Both sides of a clean bench's work zone have to be closed, so that filtered air reaches the work undisturbed, while students standing beside the bench watch the hands inside. Each side wall stands in three channels with grooves 8 mm wide and 12 mm deep, and is bedded there in silicone; measured from the worktop's front edge and top face, the lower groove has its floor 3 mm up and runs from 40 to 600 mm back, the rear one has its floor 597 mm back, and the upper one has its floor 662 mm up and runs from 230 to 600 mm back. The welded cabinet may be up to 3 mm too small in height or depth, the front edge lies free beside the user's arms, the wall is wiped with 70% ethanol, and 600 are made a year.

Students must see through the wall and ethanol must not cloud it, so it is soda-lime glass, 5 mm thick. It is cut to outline, ground on all edges and then toughened, so that if it breaks beside the user's arms it falls into small blunt pieces. Toughened glass cannot be drilled, and the pane has no holes: the channels and their silicone hold it.

In the 8 mm grooves, 5 mm glass leaves 1.5 mm for silicone on each face. The lower edge also stands on 1.5 mm. Above and behind there are 4.5 mm, which is 1.5 mm of silicone plus 3 mm for a cabinet that comes out small. Even so, 7.5 mm of glass stays inside those two channels.

The front edge rises upright to 59 mm above the worktop, then slopes back to meet the front of the upper channel. A 100 mm radius rounds the bend between them, and the free edge is polished because arms pass it. The outline suits either side of the bench.

The part in CadQuery (millimetres):

```python
"""Pane, drawn lying flat: x runs back from the worktop's front edge, y up from the floor; the worktop's top face is at y = 770."""

import cadquery as cq

FASCIA_Y = 225
WALL_Y = 600
TOP_Z = 770
SOFFIT_Z = 1435
PANE_T = 5
PANE_Y = 40
PANE_KNEE = 845
BED = 4.5
PANE_PLAY = 3  # room over and behind the glass for the cabinet's errors
HEAD_Y = FASCIA_Y + 5
PANE_BACK, PANE_TOP = WALL_Y - BED - PANE_PLAY, SOFFIT_Z - BED - PANE_PLAY
PANE = [(PANE_Y, TOP_Z + BED, 2), (PANE_BACK, TOP_Z + BED, 5), (PANE_BACK, PANE_TOP, 5),
        (HEAD_Y, PANE_TOP, 2), (PANE_Y, PANE_KNEE, 100)]  # corners with their radii

pane = cq.Workplane("XY").polyline([p[:2] for p in PANE]).close().extrude(PANE_T)
for y, z, radius in PANE:
    corner = cq.selectors.NearestToPointSelector((y, z, PANE_T / 2))
    pane = pane.edges("|Z").edges(corner).fillet(radius)

result = pane
```
